A gripper's air cylinder is closed by one of these at each end. The body round it is slotted and can't hold air. Datum: the outer end face, on the cylinder's axis.

- Body: seat 22 mm across and 18 mm deep, ending on a 21 mm shoulder. A keyway 9 mm wide runs on past the shoulder on the base side, its floor 11.1 mm from the axis.
- A 3 mm spring pin crosses 3 mm from the end face, 5 mm off the axis toward the base.
- Piston: 19.85 mm across, with an O-ring 17 × 1.5 on a 17.35 mm groove. Its flat end may come to 5.5 mm from the datum and has a recess 9 mm across and 3.8 deep. The seal's groove may come out to 16.3 mm.
- A lever moves just beyond the shoulder, on the side away from the base.
- Air: M5 fitting on the axis, up to 8 bar, 251 N outward. A full stroke of 7.4 mm should take about 0.02 s.
- 5 to 60 °C; 6,000 a year.

A body that can't hold air leaves the cap to be the whole cylinder, so it is a deep cup with no static seal. It is turned from 6061-T6, fine-bored to 20 mm and hard anodised, because piston and seal slide in it.

The outside is 21.93 mm, a slip fit. The wall of 0.97 mm sees only 8 MPa at 8 bar. The 5.5 mm floor holds the cross pin with 1 mm of metal left toward the chamber.

The port is drilled 8.2 mm deep, more than the floor, so it ends in an 8 mm boss that stands 3.5 mm into the piston's recess. Only 0.8 mm of metal closes the boss, so the hole is finished with a flat-ended tool: the point of a common 118° drill would reach 9.5 mm, break through the top at 9 mm and spoil the orifice. A 1 mm orifice through the boss limits the speed.

At 18 mm long the cup is flush when it meets the shoulder. A tongue 8.9 mm wide enters the keyway and brings the pin hole into line. The mouth opens to 20.7 mm over 1.1 mm to ease the seal in. This leaves plain bore up to 16.9 mm from the end face, 0.6 mm past the seal's groove.

The part in CadQuery (millimetres):

```python
"""Cylinder cap. A cup along z: ported face at z = 0, mouth up, tongue and pin hole toward +y."""

import cadquery as cq

BODY_W = 45
CYLINDER_AT = 18.5
EDGE = 0.2
M5 = 5
M5_CORE = 4.2
CAP_PIN_PITCH, CAP_PIN_AT = 39, 13.5
CAP_PIN_D = 3
CAP_D = 21.93  # slip fit in the seat, with 0.04 of play after anodising
CAP_L, CAP_FLOOR, BORE_D = 18, 5.5, 20  # the seat is as deep as the cap is long: on its shoulder the cap is flush and the pin holes are in line
PILOT_D, PILOT_L = 21.7, 0.6  # leads the cap into its seat
TONGUE_W, TONGUE_L = 8.9, 1.5  # clocks the pin hole
CAP_PIN_SPOT_D, CAP_PIN_MOUTH_D, CAP_PIN_MOUTH_AT = 4, 3.8, 9.1  # a spot face on each flank, with a cone that leads the pin in
BORE_LEAD, BORE_LEAD_D = 1.1, 20.7  # eases the seal in at 18 degrees
PORT_THREAD, PORT_DEPTH = 7, 8.2  # ISO 16030 M5: 5 of full thread behind the tap's lead, where 4.5 is asked
BOSS_D, BOSS_TOP = 8, 9  # closes the port inside the cup
ORIFICE_D = 1  # sets the closing time
CAP_PIN_IN, CAP_PIN_OFF = (BODY_W - CAP_PIN_PITCH) / 2, CYLINDER_AT - CAP_PIN_AT

r, top = CAP_D / 2, CAP_L + TONGUE_L
cap = (
    cq.Workplane("XZ")
    .polyline([
        (0, 0), (r - EDGE, 0), (r, EDGE), (r, CAP_L - PILOT_L), (PILOT_D / 2, CAP_L), (PILOT_D / 2, top),
        (BORE_LEAD_D / 2, top), (BORE_LEAD_D / 2, CAP_L), (BORE_D / 2, CAP_L - BORE_LEAD), (BORE_D / 2, CAP_FLOOR),
        (BOSS_D / 2, CAP_FLOOR), (BOSS_D / 2, BOSS_TOP), (0, BOSS_TOP)])
    .close()
    .revolve(360, (0, 0, 0), (0, 1, 0))
)

# The rim is cut back round the tongue
rim = cq.Workplane("XY", origin=(0, 0, CAP_L)).circle(r).extrude(TONGUE_L)
tongue = cq.Workplane("XY", origin=(0, 0, CAP_L)).box(TONGUE_W, r, TONGUE_L, centered=(True, False, False))
cap = cap.cut(rim.cut(tongue))

# ISO 16030 M5 port
cap = (
    cap.faces("<Z").workplane(origin=(0, 0, 0)).cskHole(M5, M5 + 2 * EDGE, 90, PORT_THREAD)
    .faces("<Z").workplane(origin=(0, 0, 0)).hole(M5_CORE, PORT_DEPTH)
    .faces("<Z").workplane(origin=(0, 0, 0)).hole(ORIFICE_D, BOSS_TOP)
)

# Pin hole, led in from both flanks
for side in (-1, 1):
    flank = cq.Workplane(cq.Plane((side * CAP_PIN_MOUTH_AT, CAP_PIN_OFF, CAP_PIN_IN), (0, 1, 0), (side, 0, 0)))
    cap = (
        cap.copyWorkplane(flank)
        .cskHole(CAP_PIN_D, CAP_PIN_MOUTH_D, 90, CAP_PIN_MOUTH_AT)
        .cut(flank.circle(CAP_PIN_SPOT_D / 2).extrude(r))
    )

result = cap
```
